We need a cover for the rear of a frameless motor in a robot joint, 6,000 a year. It carries the rotor's rear bearing, the brake's magnet and pin, and the standoffs of a circuit board.

Heights are from the motor housing's rim, away from the motor. The rim is 79 mm outside and 69.06 inside, with four M2.5 threads on a 74 mm circle at 45° and every 90°, and a 2.1 mm hole for a clocking pin at 180°. The sealed bearing is 25 × 37 × 7 and lies from -0.5 to 6.5. A brake star turns below -2.5. An encoder ring turns above 10.

The magnet is 11.94 mm across and stands at radius 28, angle 0°. Its 4.96 mm pin drops through the cover into the star and takes up to 34 N sideways. Three standoffs with 3.02 mm knurled studs, 4 mm long, stand at radius 28, at 60, 180 and 300°.

The bearing must be concentric with the motor, so I turn the cover from 6061-T6 and drill it afterwards. A 69 mm spigot, 1.5 mm deep, centres it in the housing and stays 1 mm clear of the brake star.

The plate is 4 mm thick, but the bearing is 7 wide. A boss of 41 mm therefore rises to 8.2 mm over the rim, 1.8 below the encoder ring. The seat is 37.025 mm for retaining compound and leaves 0.2 mm behind the bearing. So the bearing finds its own depth on the shaft before the compound sets, and no shim is needed.

The magnet sits in a pocket 12 mm across and 2 deep. Below it, 3.5 mm of metal remain round the 5 mm hole, and this guides the pin against its side load. Three 3 mm holes take the knurled studs as a press fit. Four 2.9 mm holes take the screws, and a 1.98 mm hole holds the clocking pin.

The model, in CadQuery:

```python
"""Large motor cover. Its bearing finds its own depth before the retaining compound sets.
z = 0 is the joint's seam, and the motor housing's rim is z = 57."""

import cadquery as cq

PRESS = 0.02
RETAINED = 0.025
CLOCKING_PIN = (2, 6)  # pressed into one piece; the other's hole is drilled 0.1 larger
LEAD_IN = 0.4
CLEAR = {2: 2.4, 2.5: 2.9, 3: 3.4, 4: 4.5, 5: 5.5, 6: 6.6, 8: 9}

# Diameters, and heights from the seam toward the motor
stator = (69, 42, 18)  # outside, bore, stack
bearing = (6805, 25, 37, 7)  # number, bore, outside, width; sealed on both sides
rear_z = 56.5
star_z = 52.5
star_t = 2
pin_r = 28
rim_d = 79
cover_screw = 2.5

COVER_SCREWS = 4
COVER_T = 4
COVER_SPIGOT = 1.5
SPACERS = 3
BEARING_FLOAT = 0.2
COVER_PIN_ANGLE = 180
PIN_D = 5
MAGNET_D = 12
MAGNET_SUNK = 2

cover_z = star_z + star_t + 2.5
cover_pcd = (rim_d + stator[0]) / 2

seat = (bearing[2] + RETAINED) / 2
top = cover_z + COVER_T
under = cover_z - COVER_SPIGOT
boss = rear_z + bearing[3] + BEARING_FLOAT

# a lead-in on each square outer edge
outer_edges = (
    cq.selectors.StringSyntaxSelector("<Z or >Z")
    + cq.selectors.RadiusNthSelector(0)
    + cq.selectors.RadiusNthSelector(-1)
)

body = (
    cq.Workplane("XZ")
    .polyline([
        (seat, under),
        (stator[0] / 2, under),
        (stator[0] / 2, cover_z),
        (rim_d / 2, cover_z),
        (rim_d / 2, top),
        (seat + 2, top),
        (seat + 2, boss + 1.5),
        (seat - 1.5, boss + 1.5),
        (seat - 1.5, boss),
        (seat, boss),
    ])
    .close()
    .revolve(360, (0, 0, 0), (0, 1, 0))
    .edges(outer_edges)
    .chamfer(LEAD_IN)
)

# on each pitch circle of screws, the first lies half a step from the x axis
result = (
    body.copyWorkplane(cq.Workplane("XY", origin=(0, 0, top)))
    .polarArray(cover_pcd / 2, 180 / COVER_SCREWS, 360, COVER_SCREWS)
    .hole(CLEAR[cover_screw], top - under)
    .polarArray(cover_pcd / 2, COVER_PIN_ANGLE, 360, 1)
    .hole(CLOCKING_PIN[0] - PRESS, COVER_T)
    .polarArray(pin_r, 180 / SPACERS, 360, SPACERS)
    .hole(3, top - under)
    .pushPoints([(pin_r, 0)])
    .cboreHole(PIN_D, MAGNET_D, MAGNET_SUNK, top - under)
)
```
